A bag gripper hangs from a robot's wrist, and this part joins the robot's face to the gripper's adapter flange, carrying up to 180 kg at 5 m/s² upward, or 2.7 kN. The robot has an 80 mm centring bore, six M10 threads on a 125 mm circle starting at 30°, and a hole for a 10 × 20 mm dowel at 0° on that circle; its M10 × 35 screws come from below. The flange is 224 mm across and 10 mm thick with a 150 mm bore, twelve 11 mm holes on a 194 mm circle starting at 15° for M10 × 25 screws from below, and an 8 mm dowel at 180° on that circle, standing 10 mm proud; 30 are needed a year.

The part has to centre two faces on one axis and change from one bolt circle to the other. A disc turned from a sawn slice does this, with the holes drilled afterwards.

The disc is 224 mm across and 16 mm thick. A spigot of 79.97 mm, 6 mm high, enters the robot. A pilot of 149.94 mm, 4 mm high, enters the flange. The robot screws pass inside the pilot and clamp 20 mm of metal. Each carries 2700 / 6 = 450 N of the hanging load.

The flange screws leave 15 mm for thread, so the twelve M10 holes are tapped right through. That is 1.5 diameters, and 7075 gives strong threads at that depth. The robot's dowel sits 12 mm deep and stands 8 mm out. The adapter's dowel hole is 10.5 mm deep, so the dowel can't bottom. A 50 mm bore takes out metal in the middle.

The part in OpenSCAD (millimetres):

```openscad
// Interface ring.

$fn = 96;

eps = 0.01;

LEAD = 0.5;  // lead-in of seats and pins
ROBOT_CIRCLE = 125;
ROBOT_SCREWS = 6;
ROBOT_TURN = 30;
ROBOT_SPIGOT = 80;
ROBOT_SPIGOT_H = 6;
ROBOT_DOWEL = 10;
FLANGE_D = 224;
FLANGE_BORE = 150;
FLANGE_CIRCLE = 194;
FLANGE_SCREWS = 12;
RING_T = 16;
RING_PILOT_H = 4;
RING_BORE = 50;
RING_PLAY = 0.06;
ADAPTER_DOWEL = 8;
ADAPTER_DOWEL_DEPTH = 10.5;
RING_DOWEL_DEPTH = 12;
ROBOT_CLEAR = 11;
FLANGE_HOLE = 10;

module circle_of(diameter, count, start) {
    for (k = [0 : count - 1])
        rotate([0, 0, start + 360 * k / count])
            translate([diameter / 2, 0, 0])
                children();
}

module blind_hole(d, depth) {
    translate([0, 0, -depth])
        cylinder(d = d, h = depth + eps);
}

// Reamed, in a hole drilled a little deeper.
module dowel_hole(d, depth) {
    blind_hole(d, depth);
    blind_hole(d - 0.2, depth + 0.5);
}

module through_hole(d) {
    translate([0, 0, -RING_PILOT_H - 1])
        cylinder(d = d, h = RING_PILOT_H + RING_T + ROBOT_SPIGOT_H + 2);
}

module ring_body() {
    bore = RING_BORE / 2;
    flange = FLANGE_D / 2;
    spigot = (ROBOT_SPIGOT - RING_PLAY / 2) / 2;
    pilot = (FLANGE_BORE - RING_PLAY) / 2;
    top = RING_T + ROBOT_SPIGOT_H;

    rotate_extrude($fn = 360)
        polygon([
            [bore, -RING_PILOT_H],
            [pilot - LEAD, -RING_PILOT_H],
            [pilot, -RING_PILOT_H + LEAD],
            [pilot, 0],
            [flange - LEAD, 0],
            [flange, LEAD],
            [flange, RING_T - LEAD],
            [flange - LEAD, RING_T],
            [spigot, RING_T],
            [spigot, top - LEAD],
            [spigot - LEAD, top],
            [bore, top]
        ]);
}

module interface_ring() {
    difference() {
        ring_body();
        circle_of(ROBOT_CIRCLE, ROBOT_SCREWS, ROBOT_TURN)
            through_hole(ROBOT_CLEAR);
        circle_of(FLANGE_CIRCLE, FLANGE_SCREWS, 15)
            through_hole(FLANGE_HOLE);
        translate([ROBOT_CIRCLE / 2, 0, RING_T])
            dowel_hole(ROBOT_DOWEL, RING_DOWEL_DEPTH);
        translate([-FLANGE_CIRCLE / 2, 0, 0])
            mirror([0, 0, 1])
                dowel_hole(ADAPTER_DOWEL, ADAPTER_DOWEL_DEPTH);
    }
}

interface_ring();
```
